- This part crosses over the gearbox at the very tail of a drone and holds the ring that carries the tail cap and the cowls' rear edges.
- Measure from the fuselage axis, y across and z up.
- Two 25.4 mm square longerons end here, at y ±220, z +165. An M8 screw at y ±245.4, z +165 ties the part to each.
- The ring lies against the aft face, with four tapped M6 holes at y ±45 and ±130, z +250.
- The deck above is glued on. Its outside is 310 mm to each side and 305 above the axis; it is 3.2 mm thick.
- The gearbox below is 160 mm wide, reaches z +131 and shakes on rubber mounts. Cooling air must pass round it.
- The engine is slid in from behind, under this part. It is 576 mm wide over its valve covers, and its carburettors reach z +156 at y ±178.
- About 5 kg hangs behind: 190 N at 3.8 g.
- Needed: six a year.

The load is small: 190 N in the middle of a 440 mm span gives 21 N m, about 1 MPa in this plate. Shape and gluing decide it, not strength.

On its way in the engine leaves only 19 mm a side inside the skin, too little for a full ring, so the plate is an arch. The carburettors pass 32 mm under it and 9 mm inside its feet. Its underside lies at z = 188, 57 mm above the gearbox, and it is 114 mm deep in the middle. Its feet run down to z = 137, leaving 15 mm of metal under each longeron slot. The slots are 0.2 mm over size, for glue.

The thickness of 7.94 mm gives the deck a glue seat and stands up without stiffeners. The top edge follows the inside of the deck, less 0.12 mm of glue.

Four 6.6 mm holes pass the ring's screws and two of 9 mm the M8 ties. Nothing is threaded, so the 6061-T6 plate is finished when it leaves the laser.

CAD program (CadQuery, mm):

```python
"""Ring bridge. Drawn flat: x here is the brief's y, and y its z, both from the fuselage axis; z runs aft from the middle of the plate."""

import math
import cadquery as cq

BOND = 0.12  # glue line under a skin
SLIP = 0.2  # play of a spar, tab or longeron in its slot
CLEAR = {6: 6.6, 8: 9}  # clearance holes
HEAVY = 9.53
HULL = [  # station, half width, depth below and height above the datum, fullness below and above
    (5230, 310, 484, 307, 3.1, 2.9), (5600, 310, 474, 306, 3.1, 2.9), (5740, 310, 470, 304, 3.1, 2.9)]
SKIN = 3.2
FRAME = 7.94
LONGERON = 25.4
LONGERON_Y = 220
LONGERON_Z = 165
TAIL_RING, TAIL_RING_X = HEAVY, 5684.7  # it takes the cowls' screws, 11 from their edge; the cap ring is bonded behind it
TAIL_RING_BOLTS = [(y, 250) for y in (-130, -45, 45, 130)]
RING_BRIDGE_X, BRIDGE_ARCH = TAIL_RING_X - (TAIL_RING + FRAME) / 2, 188
FAR = 1000


def polar(radius, degrees):
    return radius * math.cos(math.radians(degrees)), radius * math.sin(math.radians(degrees))


def smooth(rows, x):
    """The values at x on curves that pass through the rows and never overshoot them."""
    k = min(max(sum(r[0] <= x for r in rows) - 1, 0), len(rows) - 2)
    h = rows[k + 1][0] - rows[k][0]
    t = (x - rows[k][0]) / h

    def slope(i, c):
        rates = [(rows[j + 1][c] - rows[j][c]) / (rows[j + 1][0] - rows[j][0]) for j in (max(i - 1, 0), min(i, len(rows) - 2))]
        return 2 * rates[0] * rates[1] / sum(rates) if rates[0] * rates[1] > 0 else 0

    return [(1 + 2 * t) * (1 - t) ** 2 * rows[k][c] + t * (1 - t) ** 2 * h * slope(k, c) + t * t * (3 - 2 * t) * rows[k + 1][c]
            + t * t * (t - 1) * h * slope(k + 1, c) for c in range(1, len(rows[0]))]


def hull_point(x, angle):
    """A point of the outer skin; the angle runs from the right side (0) over the top (90)."""
    half, depth, height, full_below, full_above = smooth(HULL, x)
    across, up = polar(1, angle)
    full, tall = (full_above, height) if up > 0 else (full_below, depth)
    reach = (abs(across) ** full + abs(up) ** full) ** (-1 / full)
    return x, half * reach * across, tall * reach * up


def hull_normal(x, angle):
    a = [q - p for p, q in zip(hull_point(x, angle - 0.05), hull_point(x, angle + 0.05))]
    b = [q - p for p, q in zip(hull_point(x - 0.5, angle), hull_point(x + 0.5, angle))]
    normal = [a[(k + 1) % 3] * b[(k + 2) % 3] - a[(k + 2) % 3] * b[(k + 1) % 3] for k in range(3)]
    return [v / math.hypot(*normal) for v in normal]


def under_skin(x, angle, inset):
    """The point at station x that lies the inset under the skin."""
    source = x
    for _ in range(3):
        source = round(x + inset * hull_normal(source, angle)[0], 2)
    _, y, z = (p - inset * n for p, n in zip(hull_point(source, angle), hull_normal(source, angle)))
    return y, z


def inner_point(x, thickness, inset, angle):
    """The room inside the skin over a frame's thickness, in the frame's own plane."""
    return min((under_skin(x + k * thickness / 2, angle, inset) for k in (-1, 1)), key=lambda p: math.hypot(*p))


LONGERONS = [(k * LONGERON_Y, LONGERON_Z) for k in (-1, 1)]
OUTER_CLEATS = [(k * (LONGERON_Y + LONGERON), LONGERON_Z) for k in (-1, 1)]

arch = [inner_point(RING_BRIDGE_X, FRAME, SKIN + BOND, 180 * k / 24) for k in range(25)]
rise = arch[1][1] - arch[0][1]
plate = (
    cq.Workplane("XY")
    .spline(arch, tangents=[(0, rise), (0, -rise)], parameters=list(range(25)), scale=False)
    .close()
    .extrude(FRAME / 2, both=True)
)

foot = LONGERON_Z - 28
opening = (
    cq.Workplane("XY")
    .polyline([(-FAR, -FAR), (FAR, -FAR), (FAR, foot), (195, foot), (175, BRIDGE_ARCH), (-175, BRIDGE_ARCH), (-195, foot), (-FAR, foot)])
    .close()
    .extrude(FRAME, both=True)
)
slots = cq.Workplane("XY").pushPoints(LONGERONS).rect(LONGERON + SLIP, LONGERON + SLIP).extrude(FRAME, both=True)
bolt_holes = cq.Workplane("XY").pushPoints(TAIL_RING_BOLTS).circle(CLEAR[6] / 2).extrude(FRAME, both=True)
cleat_holes = cq.Workplane("XY").pushPoints(OUTER_CLEATS).circle(CLEAR[8] / 2).extrude(FRAME, both=True)

result = plate.cut(opening).cut(slots).cut(bolt_holes).cut(cleat_holes)
```
